- One of a pair of rods that bend the tip of an artificial thumb as its base flexes.
- Each end turns on a 2.5 mm pin; the pins are 80.3 mm apart.
- The rod runs in a slot 5 mm wide at its narrowest. Sideways it has the room between 7.5 and 9.15 mm from the thumb's middle.
- In a firm pinch the pair is pulled with about 50 N. A knock on the back of the tip pushes it instead.
- It lies under a rubber boot for part of its length, and is seen beside the thumb's joint.
- 500 a year.

A flat link with two holes is a job for the laser. I cut it from 1.5 mm stainless 304, which fits the 1.65 mm of sideways room and needs no plating under the damp boot. The holes are reamed to 2.55 mm, since a laser-cut edge would wear the pins, and get a lead-in on one face.

Strength isn't the question. The eyes are 4.4 mm across, which leaves 2.8 mm² beside the hole; even if one rod took all 50 N, that would be 18 MPa. The push from a knock matters more, because a long thin strip buckles sideways. At 3.4 x 1.5 mm and 80.3 mm between pins, the Euler load is about 280 N a rod. The shank is 3.4 mm wide and the eyes 4.4, so both pass the 5 mm slot with play.

The model, in OpenSCAD:

```openscad
// Thumb rod. The origin is the middle of the base end's hole, halfway through the thickness, which lies 8.35 mm from the thumb's middle.
// w runs along the rod to the other hole (Z), u across its width (-Y), v through its thickness (X).

$fn = 96;
eps = 0.01;

THUMB_RANGE = [-24, 36];
TIP_AT = [3.3, 79];  // the thumb's outer joint
TIP_BEND = 30;
THUMB_ROD_CRANK = 6.5;
TIP_ROD_PIN = [8.5, 4.5];
PIN_RUN = 2.55;
LEAD_IN = 0.3;
THUMB_ROD_T = 1.5;
ROD_W = 3.4;
ROD_EYE = 2.2;

// A point (u, w) as it lies after flexing by that angle.
function turned(point, degrees) =
    let (c = cos(degrees), s = sin(degrees))
    [point[0] * c + point[1] * s, point[1] * c - point[0] * s];

THUMB_ROD_ANCHOR = turned([-THUMB_ROD_CRANK, 0], (THUMB_RANGE[0] + THUMB_RANGE[1]) / 2);  // square to the thumb at mid travel
THUMB_ROD_END = TIP_AT + turned(TIP_ROD_PIN, TIP_BEND);

THUMB_ROD = norm(THUMB_ROD_END - THUMB_ROD_ANCHOR);
length = THUMB_ROD;
thickness = THUMB_ROD_T;

// A hole right through a piece that is 2 x half thick, with its lead-in at the top.
module bore(d, half, lead) {
    r = d / 2;
    rotate_extrude()
        polygon([
            [0, -half - eps],
            [r, -half - eps],
            [r, half - lead],
            [r + lead + eps, half + eps],
            [0, half + eps]
        ]);
}

module rod_bores(length, thickness) {
    for (w = [0, length])
        translate([0, w, 0])
            bore(PIN_RUN, thickness / 2, LEAD_IN);
}

rotate([90, 0, 90])
    difference() {
        linear_extrude(height = thickness, center = true)
            union() {
                translate([-ROD_W / 2, 0])
                    square([ROD_W, length]);
                for (w = [0, length])
                    translate([0, w])
                        circle(ROD_EYE);
            }
        rod_bores(length, thickness);
    }
```
